The driven end of a ball screw needs its bearing housing. The bearings are a matched angular contact pair, bore 20, outside 47, together 28 mm wide. They must locate the screw along its axis without play, under up to 1,600 N either way.

Datum is the inner face of a 12.7 mm aluminium plate. The plate has a recess 56 mm in diameter and 3 mm deep, with a 40 mm hole through its floor. Four M6 screws on a 71 mm circle come through from the far side. The bearings start on the recess floor. On your side, the screw is 27.6 mm thick up to 35 mm from the plate and up to 40 mm beyond. A motor's flank passes 65 mm from the axis. Two screws per machine use it, so 50 a year.

Everything here is round and has to be concentric, so it is turned from C45, with bore and pilot cut in one clamping. Steel grows with the bearing rings, so the fit holds when they warm.

The pilot is 55.96 mm, an easy fit in the recess. The bore is 46.99 mm, a light press on the rings, and ends at a shoulder with a 42 mm opening that clears the screw.

The pocket is 27.8 mm deep for bearings 28 mm wide. The flange therefore stands 0.2 mm off the plate, and the four screws clamp the outer rings between shoulder and recess floor. That removes axial play without a separate cover.

The flange is 84 mm across and 13.8 mm thick, tapped M6. The body is 60 mm and ends 31 mm from the plate, short of the full screw diameter.

CAD program (CadQuery, mm):

```python
"""Bearing housing."""

import math
import cadquery as cq

LEAD_IN = 0.5
PRESS = 0.01  # interference of a bearing's rings
PAIR_D = 47
PAIR_WIDTH = 28
BEARING_NIP = 0.2  # a housing stands so far off its plate, so that its screws clamp the outer rings
BEARING_PILOT, BEARING_FLANGE, BEARING_BODY, BEARING_CIRCLE, BEARING_MOUTH = (56, 3), (84, 14), (60, 31), 71, 40


def spin(points):
    """Revolves a profile of (radius, z) about z."""
    return cq.Workplane("XZ").polyline(points).close().revolve(360, (0, 0, 0), (0, 1, 0))


def seat(d, z0, z1):
    """A bore along z with a lead-in at z1, its mouth."""
    way = math.copysign(LEAD_IN, z1 - z0)
    return spin([(0, z0), (d / 2, z0), (d / 2, z1 - way), (d / 2 + LEAD_IN, z1), (0, z1)])


def housing_line(nip):
    """The outside of a bearing housing, from its nose; its flange stands off the plate by the nip."""
    (pilot, sunk), (flange, thick), (body, length) = BEARING_PILOT, BEARING_FLANGE, BEARING_BODY
    r, nose = pilot / 2 - 0.02, BEARING_NIP - sunk
    return [(r - LEAD_IN, nose), (r, nose + LEAD_IN), (r, nip), (flange / 2, nip), (flange / 2, thick), (body / 2, thick), (body / 2, length - 1), (body / 2 - 1, length)]


def bearing_housing(nip, bore, bore_end):
    line = housing_line(nip)
    nose, length = line[0][1], line[-1][1]
    thick = BEARING_FLANGE[1]
    return (
        spin([(0, nose), *line, (0, length)])
        .cut(seat(bore, bore_end, nose))
        .cut(cq.Workplane("XY").circle((BEARING_MOUTH + 2) / 2).extrude(length))
        .copyWorkplane(cq.Workplane("XY", origin=(0, 0, thick)))
        .polarArray(BEARING_CIRCLE / 2, 45, 360, 4)
        .hole(6, thick)
    )


FIXED_SEAT = (BEARING_NIP, PAIR_D - PRESS, PAIR_WIDTH - BEARING_PILOT[1])


def make_bearing_housing():
    """Locates a ball screw at its driven end."""
    return bearing_housing(*FIXED_SEAT)


result = make_bearing_housing()
```
